Needed: 3,000,000 a year of a lift-out drawer for screws and washers, in an oily workshop.

Datum: middle of the bay's floor line, at the front end of its supports. Sizes in mm.

- Bay: 55.5 wide and 38.5 high in front, opening rearward by 0.5 degree a side.
- Supports, 75 long: two side ledges, 6.5 wide, or two rails, 3 wide, at x = ±22.75.
- Two fixed tabs at the same x hang 4.5 from the bay's top and run 7 back; a ramp 1.5 high runs out 11 behind them. They must stop it shut and open, unless tipped up.
- Free length: 11 ahead of the datum, 146 behind, less 3 where a wall screw's head stands.
- The ledges above may sag 1 at their rear ends.
- It holds 0.3 kg, recognisable from outside, and takes loose dividers.
- A fingertip pulls it, with up to 50 N at the stop.
- It must survive a 0.9 m fall.

Clarified PP shows the contents, stands oil and is tougher in a fall than polystyrene. At three million a year the drawer is injection moulded and leaves the mould through its open top without slides, so its walls have 1 degree of draft and the pull lip is open underneath.

The rim is 54.3 mm wide and the front 37.9 mm high, which leaves 1.2 mm of play sideways and 0.6 mm upward. The rim falls by 1.4 mm towards the rear, to clear sagging ledges; the rear wall still overlaps the tabs by about 2.3 mm. A band makes the top of that wall 1.9 mm thick, against 1.1 mm for the other walls.

The lip reaches 9 mm forward and is 1.6 mm thick for the full pull. Two pairs of ribs on each side take dividers. Five beads, 0.4 mm high, lift flat washers for the finger. A dish under the middle of the floor takes most of the gate's mark, which lies between the supports.

The part in FreeCAD (millimetres):

```python
"""Small drawer."""

import FreeCAD as App
import Part
from FreeCAD import Vector
from math import atan2, copysign, cos, radians, sin, tan

DRAFT = 0.5  # of the bays; the ledges fall to the rear by it, so the drawers lean inward
GRID_Y, LEDGE_END = 10, 85  # front and rear ends of the ledges, measured from the cabinet's front, 10 ahead of the datum
PITCH = 58.5
PARTITION, LEDGE = 3, 3  # thicknesses at the front
LENGTH = 143
DRAWER_DRAFT, CORNER_R = 1, 2
SIDE_PLAY, TOP_PLAY = 1.2, 0.6  # at the front of a shut drawer
RIM_FALL = 1.4  # over the length of the ledges: room for their ends to sag, and to tip the drawer off the tabs
BAND_T, BAND_H = 0.8, 8  # a band outside the rear wall, where it meets the tabs
GATE_DISH_D, GATE_DISH_H, GATE_DISH_DRAFT = 7, 0.5, 60  # the floor is dished upward round the gate
LIP_L, LIP_H, LIP_FALL, LIP_R = 9, 7.5, 2.5, 5
LIP_T = 1.6  # thicker than the walls, for a finger's full force
RIB_T, RIB_OUT, RIB_PITCH, RIB_DROP = 1.2, 0.8, 3, 14  # pairs of ribs take dividers
BEAD_W, BEAD_H, BEAD_PITCH, BEAD_DRAFT = 0.8, 0.4, 8, 15
rise, wall = 41.5, 1.1
dividers, spacing, beads = 2, 50, 5
Z = Vector(0, 0, 1)

# Width at the rim, and height at the front
width, height = PITCH - PARTITION - SIDE_PLAY, rise - LEDGE - TOP_PLAY
middle = LENGTH / 2 - wall


def tapered(width, length, depth, draft):
    """A block centred on the origin that narrows from z = 0 to z = depth, upward or downward."""
    x, y, h = width / 2, length / 2, abs(depth)
    inset = h * tan(radians(draft))
    wedge = Part.makeWedge(-x, 0, -y, inset - y, inset - x, x, h, y, y - inset, x - inset)
    return wedge.rotated(Vector(), Vector(1, 0, 0), copysign(90, depth))


def block(width, length, front, depth):
    """A block that narrows downward from the height of the rim, where its front edge is at y = front."""
    return tapered(width, length, -depth, DRAWER_DRAFT).translated(Vector(0, front + length / 2, height))


def edges_upward(box):
    """The edges of a block: four of the floor, four uprights, four of the top."""
    return sorted(box.Edges, key=lambda e: e.CenterOfMass.z)


def uprights(box):
    """The upright edges of a block, the front two first."""
    return sorted(edges_upward(box)[4:8], key=lambda e: e.CenterOfMass.y)


def tub(inset):
    """The drawer's box or, inset by its wall, the room inside it. y = 0 is the inner edge of the front rim."""
    box = block(width - 2 * inset, LENGTH - 2 * inset, inset - wall, height - inset)
    # The round edges of the floor and the round upright corners meet in mitres
    round_floor = box.makeFillet(CORNER_R - inset, edges_upward(box)[:4])
    return box.makeFillet(CORNER_R - inset, uprights(box)).common(round_floor)


def over_rim(drop=0):
    """All that lies above the curved roof of the pull lip and the falling rim, lowered by drop."""
    top, far = height - drop, 2 * LENGTH
    # The roof leaves the rim level
    radius = (LIP_L**2 + LIP_FALL**2) / (2 * LIP_FALL)
    half = atan2(LIP_FALL, LIP_L)
    start = Vector(-far, -wall, top)
    end = Vector(-far, -wall - LIP_L, top - LIP_FALL)
    roof = Part.Arc(start, start - Vector(0, radius * sin(half), radius * (1 - cos(half))), end)
    outline = Part.makePolygon([
        end,
        Vector(-far, -far, top - LIP_FALL),
        Vector(-far, -far, far),
        Vector(-far, far, far),
        Vector(-far, far, top - RIM_FALL),
        Vector(-far, LEDGE_END - GRID_Y, top - RIM_FALL),
        Vector(-far, 0, top),
        start,
    ])
    return Part.Face(Part.Wire([roof.toShape()] + outline.Edges)).extrude(Vector(2 * far, 0, 0))


# Pull lip, open underneath for a fingertip
lip = block(width, LIP_L + 2 * CORNER_R, -wall - LIP_L, LIP_H)
lip = lip.makeFillet(LIP_R, uprights(lip)[:2])

finger = tapered(width - 2 * LIP_T, 2 * LIP_L, LIP_H, DRAWER_DRAFT)
# Its front corners are conical
finger_r = LIP_R - LIP_T
x, y = width / 2 - LIP_R, finger_r - LIP_L
for centre_x, corner_x, angle in ((-x, -x - LIP_R, 180), (x, x, 270)):
    corner = Part.makeBox(LIP_R, LIP_R, LIP_H, Vector(corner_x, y - LIP_R, 0))
    cone = Part.makeCone(finger_r, finger_r - LIP_H * tan(radians(DRAWER_DRAFT)), LIP_H, Vector(), Z, 90)
    cone = cone.rotated(Vector(), Z, angle).translated(Vector(centre_x, y, 0))
    finger = finger.cut(corner).fuse(cone)
finger = finger.translated(Vector(0, LIP_T - wall, height - LIP_H)).cut(over_rim(LIP_T))

# Band along the top of the rear wall
band = block(width, 2 * CORNER_R, LENGTH - wall + BAND_T - 2 * CORNER_R, RIM_FALL + BAND_H)
band = band.makeFillet(CORNER_R, uprights(band)[2:])

drawer = lip.cut(finger).fuse(tub(0)).fuse(band).cut(over_rim()).removeSplitter()

room = tub(wall)
# Pairs of divider ribs stay on both side walls
rib = tapered(
    2 * (RIB_OUT + height * tan(radians(DRAWER_DRAFT))), RIB_T, height - RIB_DROP - wall, DRAFT
)
for y in (-RIB_PITCH / 2, RIB_PITCH / 2):
    for i in range(dividers):
        rib_y = middle + y + (i - (dividers - 1) / 2) * spacing
        for x in (wall - width / 2, width / 2 - wall):
            room = room.cut(rib.translated(Vector(x, rib_y, wall)))
# Beads on the floor lift flat parts for the finger
bead = tapered(BEAD_W, LENGTH, BEAD_H, BEAD_DRAFT)
for i in range(beads):
    room = room.cut(bead.translated(Vector((i - (beads - 1) / 2) * BEAD_PITCH, LENGTH / 2, wall)))
drawer = drawer.cut(room)

# Dish round the gate
dish = Part.makeCone(
    GATE_DISH_D / 2,
    GATE_DISH_D / 2 - GATE_DISH_H * tan(radians(GATE_DISH_DRAFT)),
    GATE_DISH_H,
    Vector(0, middle, 0),
)
result = drawer.fuse(dish.translated(Vector(0, 0, wall))).cut(dish).removeSplitter()
Part.show(result)
```
